We need a guard for the fan end of a motor, 20,000 a year, that keeps a 12 mm test finger off the fan and turns its air forward along the frame's fins, in halls that get hosed down. Measured from the joint between frame and rear shield, the 116 mm fan turns 26 to 46 mm behind, and the frame's barrel is 116 mm across, with fins out to 68 mm radius that stop 3 mm in front; four bolts at the quarter points have lugs out to 68.5 mm radius, until 8 mm behind, and heads out to 66.8 mm, until 13 mm behind. It fixes to four pads at 68.6 mm radius, with radial M4 threads 4 mm behind the joint and 7 degrees clockwise of each bolt seen from the fan end, carries its own weight and knocks, and may reach 120 mm behind the joint.

The guard has to let air in at the back and release it only forward, so it is a closed cup with a grille in its end. I draw it in two steps from 1.21 mm DC01 sheet, which 20,000 a year justifies, and paint it against the wet. The outside corners have 8 mm radii, over six times the gauge, so that the sheet can flow round them.

The body is 134 mm across. Carried on to the mouth, it would be 65.8 mm in radius inside and foul the bolt heads and lugs, so the mouth widens to 140 mm. It overlaps the fins by 6 mm and leaves a ring 10.8 mm wide round the barrel for the air.

The end has 45 square openings of 8 mm, with 3 mm webs. A 12 mm finger cannot enter, and the blades are a further 16.6 mm inside. The openings and the four 4.5 mm screw holes are pierced after drawing, which would otherwise stretch them.

The model, in build123d:

```python
"""Cowl. Origin on the motor's axis at the cowl's mouth, 9 mm in front of the joint between frame and rear shield; z toward the fan end, x toward a bolt."""

from math import cos, radians, sin
from build123d import *

def ring(circle, count, start=0):
    """Places evenly spaced on a circle of that diameter."""
    return [(circle / 2 * cos(a), circle / 2 * sin(a)) for a in (radians(start + k * 360 / count) for k in range(count))]


CLEAR = {3: 3.4, 4: 4.5, 5: 5.5, 6: 6.6, 8: 9}
COWL_MOUTH = 140
COWL_D = 134
COWL_END = 104
COWL_LENGTH = 73
COWL_GAUGE = 1.21
COWL_SCREW_AT = 13
COWL_SCREW_ANGLE = -7
COWL_SEAT = COWL_MOUTH / 2 - COWL_GAUGE - 0.2
COWL_SCREWS = [Plane((0, 0, 0), (0, 0, 1), (x, y, 0)) for x, y in ring(2, 4, COWL_SCREW_ANGLE)]
GRILLE_HOLE, GRILLE_PITCH = 8, 11
GRILLE = [(i * GRILLE_PITCH, j * GRILLE_PITCH) for i in range(-4, 5) for j in range(-4, 5) if i * i + j * j <= 13]


def turned(outline):
    with BuildPart() as part:
        with BuildSketch(Plane.XZ):
            Polygon(*outline, align=None)
        revolve(axis=Axis.Z)
    return part.part


def rod(d, z0, z1, d1=None):
    return turned([(0, z0), (d / 2, z0), ((d1 or d) / 2, z1), (0, z1)])


def at(shape, places=((0, 0),), on=Plane.XY):
    """Copies of a shape at places on a plane."""
    return [getattr(on, "location", on) * Pos(*place) * shape for place in places]


def join(*features, mode=Mode.ADD):
    """Adds features, or lists of them, to the piece in hand."""
    add([one for feature in features for one in (feature if isinstance(feature, list) else [feature])], mode=mode)


def cut(*features):
    join(*features, mode=Mode.SUBTRACT)


def level(z):
    return Plane.XY.offset(z)


def panel(length, width, corner):
    with BuildSketch() as sketch:
        RectangleRounded(length, width, corner)
    return sketch


def cowl_form(inset, mouth=0):
    """The cowl as a solid, smaller all round by inset."""
    band, body, top = COWL_MOUTH / 2, COWL_D / 2, COWL_LENGTH
    with BuildPart() as part:
        with BuildSketch(Plane.XZ) as half:
            Polygon((-5, mouth - 5), (band, mouth - 5), (band, 18), (body, 25), (body, top - 13), (COWL_END / 2, top), (-5, top), align=None)
            fillet([v for v in half.vertices() if v.X > 0 and v.Y > 0], 8)
            if inset:
                offset(amount=-inset, kind=Kind.INTERSECTION)
            with Locations((0, mouth)):
                Rectangle(band, top - mouth, align=Align.MIN, mode=Mode.INTERSECT)
        revolve(axis=Axis.Z)
    return part.part


with BuildPart() as part:
    add(cowl_form(0))
    cut(cowl_form(COWL_GAUGE), *[at(rod(CLEAR[4], -2, 2), [(COWL_SCREW_AT, 0)], way.offset(COWL_SEAT)) for way in COWL_SCREWS])
    cut(at(extrude(panel(GRILLE_HOLE, GRILLE_HOLE, 1).sketch, -2, mode=Mode.PRIVATE), GRILLE, level(COWL_LENGTH)))

result = part.part
```
